On top of a toy dinosaur's snout we need a cover that holds the infrared receiver behind its window. Datum: the plate's centre on the head's skin, heights along the normal there.

The head's opening is 13.16 long and 7.16 wide, with well-rounded ends. Round it the skin falls 1 mm at 6 mm ahead, 0.4 mm at 3.7 mm behind and 0.4 mm at 3.5 mm to either side. Inside, ribs 4.28 below the datum catch the plate, 2.2 ahead and behind, from 2.7 mm off the middle outward.

The receiver's body is 6.95 × 5, its middle 1 mm behind the lens, which is 4 across, 2 high and belongs under the datum. Its legs leave at the rear, 1.5 below the body's front face. The window is 5 × 1.8 × 1 mm, long side fore and aft, top at the datum.

A child will press on it. Indoor use, 60,000 a year.

The plate has to look like part of the snout and stack window, lens and receiver in the right order. It is moulded in ABS, which glues well to itself, and parted at its flat underside so that the core forms the whole seat.

The outline is 13 × 7 mm at the underside, 0.08 mm clear of the opening all round. The top follows the head's skin but stands 0.4 mm above it, so a small mismatch doesn't show as a sunken edge and the window lies protected.

From the top down come the window's 1 mm, a 0.05 mm gap and the 2 mm lens in a 4.16 mm bore. The receiver's front face thus bears at 3.05 mm. Its pocket is 5.16 mm wide, which leaves side walls of 0.91 mm.

The underside lies at 4.2 mm. That clears the legs, which start at 4.55 mm, and puts the side walls on the head's ribs when someone presses.

The flanks stand 4.3 mm deep in the cavity. Parallel to the draw they would scuff or stick, as would the seat on its core, so all these walls have 0.5° of draft. The outline keeps its 13 × 7 mm at the underside and narrows upward by 0.04 mm a side, which opens the gap there to 0.12 mm; pocket, bore and window slot keep their sizes at the top and widen downward. The slot's front end thus runs 0.03 mm into the pocket's front wall, and on down to the underside, so that the core still draws freely.

The model, in CadQuery:

```python
"""Snout plate."""

from math import cos, dist, hypot, pi, radians, sin, tan
import cadquery as cq

FIT = 0.08
DRAFT = 0.5  # on every wall along the draw
BROW_R = 40
EYE_AT = (-61.8, 16.7, 121.8)
EYE_UP = 17
EYE_AHEAD = 8
SOCKET_R = 8.6
SNOUT_AT, SNOUT_TILT, SNOUT_PLATE, WINDOW = (-93, 127.3), 25, (13, 7), (5, 1.8)
RECEIVER = (6.95, 5, 2.8)
RECEIVER_LENS = 2
RECEIVER_OFF = 1
WINDOW_T = 1
RECEIVER_FACE, SNOUT_DEEP = -WINDOW_T - RECEIVER_LENS - 0.05, 4.2
HEAD = ((
    (-105, 113, -105.5, 110, 0, 2, 2, 0.5),
    (-103, 118.5, -106, 104.5, 6, 2, 3, 0.35),
    (-98, 124.5, -101, 104, 13.5, 2.1, 4.2, 0.25),
    (-90, 129.5, -92, 103.5, 18.5, 2.3, 4.6, 0.25),
    (-79, 128.5, -80, 102.5, 19.5, 2.4, 4.6, 0.25),
    (-70, 134.5, -69, 102, 18, 2.5, 4.6, 0.25),
    (-60, 140, -61, 104.7, 18.5, 2.8, 3.6, 0.3),
    (-47.5, 136.5, -54.5, 105.4, 18.5, 2.8, 2.9, 0.3),
    (-41, 124, -53, 101, 16.5, 2.3, 2.4, 0.4),
    (-34, 115.5, -51.5, 96, 14, 2, 2.1, 0.5),
    (-28.5, 110.5, -49.5, 93, 13.5, 2, 2, 0.5)), 76, 61, 1.5)


def between(rows, t):
    """The station at t, 0 to 1, on the cubic B-spline that the rows guide."""
    spans = len(rows) - 3
    k = min(int(t * spans), spans - 1)
    knot = lambda i: min(max(i - 3, 0), spans)
    row = list(rows[k:k + 4])
    for level in (1, 2, 3):
        for j in range(3, level - 1, -1):
            f = (t * spans - knot(j + k)) / (knot(j + k + 4 - level) - knot(j + k))
            row[j] = [p + (q - p) * f for p, q in zip(row[j - 1], row[j])]
    return row[3]


def evenly(items, gap, count):
    """So many items at even distances along a fine chain of them."""
    run = [0]
    for p, q in zip(items, items[1:]):
        run.append(run[-1] + gap(p, q))
    inner, i = [], 0
    for k in range(1, count - 1):
        s = run[-1] * k / (count - 1)
        while run[i + 1] <= s:
            i += 1
        f = (s - run[i]) / (run[i + 1] - run[i])
        inner.append([p + (q - p) * f for p, q in zip(items[i], items[i + 1])])
    return [items[0], *inner, items[-1]]


def station(row, count):
    """Points of half a section, from its end a over the widest line to its end b."""
    xa, za, xb, zb, half, full_a, full_b, waist = row
    xm, zm, fine = xb + (xa - xb) * waist, zb + (za - zb) * waist, []
    for k in range(161):
        (x, z, n), c, s = (xa, za, full_a) if k < 80 else (xb, zb, full_b), abs(cos(k * pi / 160)), sin(k % 160 * pi / 160)
        r = (c ** n + s ** n) ** (-1 / n)
        fine.append((xm + (x - xm) * c * r, half * s * r, zm + (z - zm) * c * r))
    return [cq.Vector(*p) for p in evenly(fine, dist, count)]


def net(rows, along, across):
    """The points of a skin's right half, and the outward normal at each."""
    gap = lambda p, q: hypot(dist(p[:2], q[:2]), dist(p[2:4], q[2:4]), 1.4 * (p[4] - q[4]))
    grid = [station(row, across) for row in evenly([between(rows, k / 400) for k in range(401)], gap, along)]
    rim = [(0, j) for j in range(across - 1, 0, -1)] * (rows[0][4] == 0) + [(i, 0) for i in range(along)]
    rim += [(along - 1, j) for j in range(1, across - 1)] * (rows[-1][4] == 0) + [(i, across - 1) for i in range(along - 1, -1, -1)]
    at = lambda i, j: grid[min(max(i, 0), along - 1)][min(max(j, 0), across - 1)]
    normals = [[(at(i, j + 1) - at(i, j - 1)).cross(at(i + 1, j) - at(i - 1, j)) for j in range(across)] for i in range(along)]
    way = 1 if normals[along // 2][across // 2].y > 0 else -1
    for (i, j), before, after in zip(rim, rim[-1:] + rim, rim[1:] + rim[:1]):
        ends = [p if p != (i, j) and abs(p[1] - j) < 2 else (i, j) for p in (before, after)]
        normals[i][j] = cq.Vector(0, 1, 0).cross(at(*ends[1]) - at(*ends[0]))
    return grid, [[n.normalized() * way for n in line] for line in normals]


def points(form, depth, swell):
    """The net, sunk by depth, raised by swell(point, normal), and leaning in from the parting plane for draft."""
    rows, along, across, lean = form
    sunk = lambda p, n: p + n * (swell(p, n) - depth) - cq.Vector(n.x, 0, n.z) * (tan(radians(lean)) * p.y)
    grid = [[sunk(p, n) for p, n in zip(*line)] for line in zip(*net(rows, along, across))]
    for k in (0, -1):
        if rows[k][4]:
            xa, za, xb, zb = rows[k][:4]
            end = cq.Plane((xa, 0, za), normal=(za - zb, 0, xb - xa))
            grid[k] = [p.projectToPlane(end) for p in grid[k]]
        else:
            grid[k] = [grid[k][0] + (grid[k][-1] - grid[k][0]) * (j / (across - 1)) for j in range(across)]
    return grid


def skin(form, depth, swell):
    """The solid inside a sculpted skin."""
    right = cq.Face.makeSplineApprox(points(form, depth, swell), tol=0.03, minDeg=3)
    faces = [right, right.mirror("XZ")]
    for end in [e for e in right.Edges() if abs(e.positionAt(0.5).y) > 1e-3]:
        faces.append(cq.Face.makeFromWires(cq.Wire.assembleEdges([end, end.mirror("XZ")])))
    return cq.Solid.makeSolid(cq.Shell.makeShell(faces)).fix()


def loop(length, width, z, round_by):
    """A closed wire round an oblong, each corner rounded over up to round_by along both its sides."""
    u, v = length / 2, width / 2
    a, b = min(round_by, 0.45 * length), min(round_by, 0.45 * width)
    return (
        cq.Workplane("XY", origin=(0, 0, z))
        .moveTo(u - a, -v)
        .bezier([(u, -v), (u, b - v)], includeCurrent=True)
        .lineTo(u, v - b)
        .bezier([(u, v), (u - a, v)], includeCurrent=True)
        .lineTo(a - u, v)
        .bezier([(-u, v), (-u, v - b)], includeCurrent=True)
        .lineTo(-u, b - v)
        .bezier([(-u, -v), (a - u, -v)], includeCurrent=True)
        .close()
        .val()
    )


def prism(length, width, z0, z1, draft, round_by):
    """An outline at z0, drawn to z1; it narrows on the way by the draft angle."""
    slim = 2 * abs(z1 - z0) * tan(radians(draft))
    ends = [loop(length, width, z0, round_by), loop(length - slim, width - slim, z1, round_by)]
    return cq.Workplane(obj=cq.Solid.makeLoft(ends, True))


def ramp(v, v0, v1):
    """0 at v0, rising smoothly to 1 at v1."""
    t = min(max((v - v0) / (v1 - v0), 0), 1)
    return t * t * (3 - 2 * t)


def eye_plane():
    up, ahead = radians(EYE_UP), radians(EYE_AHEAD)
    return cq.Plane(EYE_AT, (cos(ahead), sin(ahead), 0), (-sin(ahead) * cos(up), cos(ahead) * cos(up), sin(up)))


def brow(p, n, eye=eye_plane()):
    """Evens the skin round the eye to a ball, which raises the brow over it."""
    height, away = (p - eye.origin).dot(eye.zDir), (p - eye.origin).Length
    return ((SOCKET_R ** 2 - away ** 2) / (2 * BROW_R) - height) * ramp(away, 2.2 * SOCKET_R, 0.95 * SOCKET_R)


def tilted(place, angle):
    """A frame in the middle plane whose top leans forward by the angle."""
    return cq.Plane((place[0], 0, place[1]), (cos(radians(angle)), 0, sin(radians(angle))), (-sin(radians(angle)), 0, cos(radians(angle))))


SNOUT = tilted(SNOUT_AT, SNOUT_TILT)


def snout_outline():
    """It has its full size at the underside, and narrows upward."""
    return prism(*SNOUT_PLATE, -SNOUT_DEEP, 3, DRAFT, 0.45 * SNOUT_PLATE[1])


def receiver_seat(gap):
    """The room for the receiver's body and lens, in the snout plate's frame; it widens downward."""
    top, bore = gap - FIT - WINDOW_T, 2 * (RECEIVER_LENS + gap)
    length, width = RECEIVER[0] + 2 * gap, RECEIVER[1] + 2 * gap
    face = RECEIVER_FACE + gap - FIT
    drop = face + SNOUT_DEEP + 1
    spread = 2 * drop * tan(radians(DRAFT))
    body = (
        cq.Workplane("XY", origin=(RECEIVER_OFF, 0, face))
        .rect(length, width)
        .workplane(offset=-drop)
        .rect(length + spread, width + spread)
        .loft(ruled=True)
    )
    deep = top + SNOUT_DEEP
    lens = cq.Solid.makeCone(bore / 2 + deep * tan(radians(DRAFT)), bore / 2, deep, cq.Vector(0, 0, -SNOUT_DEEP), cq.Vector(0, 0, 1))
    return body, cq.Workplane(obj=lens)


head = skin(HEAD, -0.4, brow).moved(cq.Location(SNOUT).inverse)
body, lens = receiver_seat(FIT)
window = prism(WINDOW[0] + 0.1, WINDOW[1] + 0.1, 1, -SNOUT_DEEP - 1, -DRAFT, 0.8)

result = (
    cq.Workplane(obj=head)
    .intersect(snout_outline())
    .cut(body)
    .cut(lens)
    .cut(window)
)
```
